The palletizer's column is a tall box: the lift screw runs in front, the electrical cabinet is behind. This part is the wall between them.

Measure from the column's middle line and the top of its foot plate. The side plates' inner faces are 345 mm either side, and the cabinet's roof rests 1,843 mm up. Six bosses on the rear face carry 35 kg of electrical gear, at 275 mm either side and heights of 378, 998 and 1,618.

Two brackets, tied to the column's posts, also meet the front face, 175 mm either side and 1,648 to 1,728 up.

Bushed cables up to 16 mm thick pass through at four places (sideways, with plus to the right as seen from the lift screw, then up): -110, 1,798; 240, 1,788; -300, 308; -200, 78.

The wall also braces the column against 5 kN sideways, when the travelling table hits a buffer. Everything around it is welded steel. Twenty a year.

One flat sheet can divide the box and brace it. It fills the opening, 690 x 1,843 mm, and is welded to the sides and the foot plate, so it works as a shear panel. With 5 kN sideways, the stress is 5,000 / (690 x 3) = 2.4 MPa.

Strength would allow thinner sheet. I choose 3 mm S235 because bosses are welded to it and such a large panel must not ripple or drum. It weighs about 30 kg, which two fitters can place.

The four cable holes are 30 mm across, which leaves 7 mm all round the thickest cable for its rubber bush. Outline and holes are laser-cut in one setting, and there are no folds: the neighbours on all sides keep it flat.

The model, in CadQuery:

```python
"""Column web, drawn lying flat: x runs sideways from the column's middle line, y up from the foot plate, z toward the lift screw.

WEB_TOP and the second numbers in WEB_HOLES are heights above the floor; the foot plate's top, COLUMN_Z, is taken off them.
"""

import cadquery as cq

SPINE_Z = 100
SPINE_H = 120
SPINE_TOP = SPINE_Z + SPINE_H
SEAT_BAR = (60, 700, 20)
FOOT_Z = SPINE_TOP + SEAT_BAR[2]
FOOT_T = 12
COLUMN_Z, COLUMN_TOP = FOOT_Z + FOOT_T, 2130
COLUMN_H = COLUMN_TOP - COLUMN_Z
POST = (80, 60, COLUMN_H)
POST_Y = 315
SIDE_Y = POST_Y + POST[1] / 2
WEB_T = 3
WEB_TOP = 2095
WEB_HOLES, CABLE_HOLE = ((-110, 2050), (240, 2040), (-300, 560), (-200, 330)), 30


def make_column_web():
    return (
        cq.Workplane("XY")
        .box(2 * SIDE_Y, WEB_TOP - COLUMN_Z, WEB_T, centered=(True, False, False))
        .pushPoints([(y, z - COLUMN_Z) for y, z in WEB_HOLES])
        .circle(CABLE_HOLE / 2)
        .cutThruAll()
    )


result = make_column_web()
```
